A crawler raises its camera head on two upper arms and two lower links, which together form a parallelogram. Please design the lower link.

Its rear eye turns on the hull and its front eye on the head. The upper arms measure 252 mm between eyes, and the head stays level only if the link matches them. It swings from 6 to 66 degrees above the horizontal. Each eye turns on a fixed 10 mm pin, in an acetal bush 12 mm outside and 6 mm long; 6.3 mm is free between the pin's shoulder and its cap. The hull's side is 3.85 mm inside that shoulder, and the upper arm passes 13 mm out from the hull.

The head and camera push the pair with about 140 N along their length, and one link may have to take it all. It works in sewage and grit. 400 a year.

What matters here is the distance between the eyes, not strength. I laser cut a straight bar from 6 mm 304 sheet, then drill and ream both eyes to 12 mm for the bushes at 252 mm centres.

6 mm matches the bush's length and leaves 0.3 mm of side play on the pin. The bar is 19 mm wide with round ends, so 3.5 mm of steel stays round each bush.

The load is small for that section. 140 N over the steel beside an eye gives 140 / (7 x 6) = 3.3 MPa. As a strut it would buckle sideways at about 3.14² x 193,000 x 342 / 252² = 10 kN. A bend or a rib would add nothing.

The outline is symmetrical, so the same piece fits on either side and either way round. Stainless steel needs no coating that grit could wear off.

The model, in OpenSCAD:

```openscad
// Lift link.

$fn = 96;

LINK_L = 252;
LINK_T = 6;
LINK_W = 19;
BUSH_D = 12;
eps = 0.01;

// A flat bar with round ends between two points.
module strip(a, b, width) {
    hull()
        for (p = [a, b])
            translate(p) circle(d = width);
}

difference() {
    linear_extrude(LINK_T, center = true)
        strip([0, 0], [LINK_L, 0], LINK_W);
    for (x = [0, LINK_L])
        translate([x, 0, 0])
            cylinder(d = BUSH_D, h = LINK_T + 2 * eps, center = true);
}
```
